A spraying drone stands on two long skids, which take every landing on rough ground; 4,000 a year.

Datum in mm: the skid's middle, x along it.

- Two legs stand on it at x = ±128. Their clamps fit a round bar or tube, 20 across, and are each secured by an M3 bolt through it, 14° off level.
- Foam sleeves with a 19.4 bore are pushed on from x = ±200 to ±400. Only they touch the ground.
- The ends must not stick out of the foam.
- Level touchdown: 272 N on each foam sleeve. On uneven ground the same force may act at the sleeve's outer end.
- As light as the load allows; wet with pesticide and mud.

On uneven ground the force sits at x = 400, which is 272 mm beyond the leg: 272 × 0.272 = 74 N m. A 20 mm tube with a 2 mm wall has a section modulus of 464 mm³, so it sees 160 MPa. 6061-T6 yields at about 240. With a 1.5 mm wall it would be 197 MPa, which leaves little for a harder landing, and with 1 mm 274 MPa, so the skid would stay bent. In a level touchdown it is 101 MPa.

So the skid is stock tube, 20 × 2, sawn to 790 mm and anodised. Its ends lie 5 mm inside the foam, which covers the cut edges.

The only other work is a 3.4 mm hole at each leg. These run nearly level, close to the neutral line of the bending, so they weaken the tube little just where the moment is greatest.

CAD program (build123d, mm):

```python
"""Skid."""

from functools import cache
from math import radians, tan
from build123d import *

CLEAR = {3: 3.4, 4: 4.5, 5: 5.5, 6: 6.6}  # clearance holes
LEG_X = 128
LEG_WALL = 2
SKID_D = 20
SKID_L = 790
CUT = Mode.SUBTRACT


def slope(angle):
    return tan(radians(angle))


def pegs(places, d, z0, z1, draft=0, on=Plane.XY, mode=Mode.ADD):
    """Round bosses or holes, d across at z0, that narrow by draft toward z1."""
    length, way = abs(z1 - z0), on.z_dir * (1 if z1 > z0 else -1)
    starts = [Plane(on.from_local_coords((x, y, z0)), x_dir=on.x_dir, z_dir=way) for x, y in places]
    add([Solid.make_cone(d / 2, d / 2 - length * slope(draft), length, p) if draft else Solid.make_cylinder(d / 2, length, p) for p in starts], mode=mode)


def peg(d, z0, z1, draft=0, on=Plane.XY, mode=Mode.ADD):
    pegs([(0, 0)], d, z0, z1, draft, on, mode)


END_VIEW = Plane.YZ  # sketches in y and z; the normal is x


def tube(d, wall, z0, z1, holes=()):
    """Along z, with cross holes along x."""
    with BuildPart() as length:
        peg(d, z0, z1)
        peg(d - 2 * wall, z0, z1, mode=CUT)
        if holes:
            pegs([(0, z) for z in holes], CLEAR[3], -d, d, on=END_VIEW, mode=CUT)
    return length.part


@cache
def make_skid():
    return tube(SKID_D, LEG_WALL, -SKID_L / 2, SKID_L / 2, [-LEG_X, LEG_X])


result = make_skid()
```
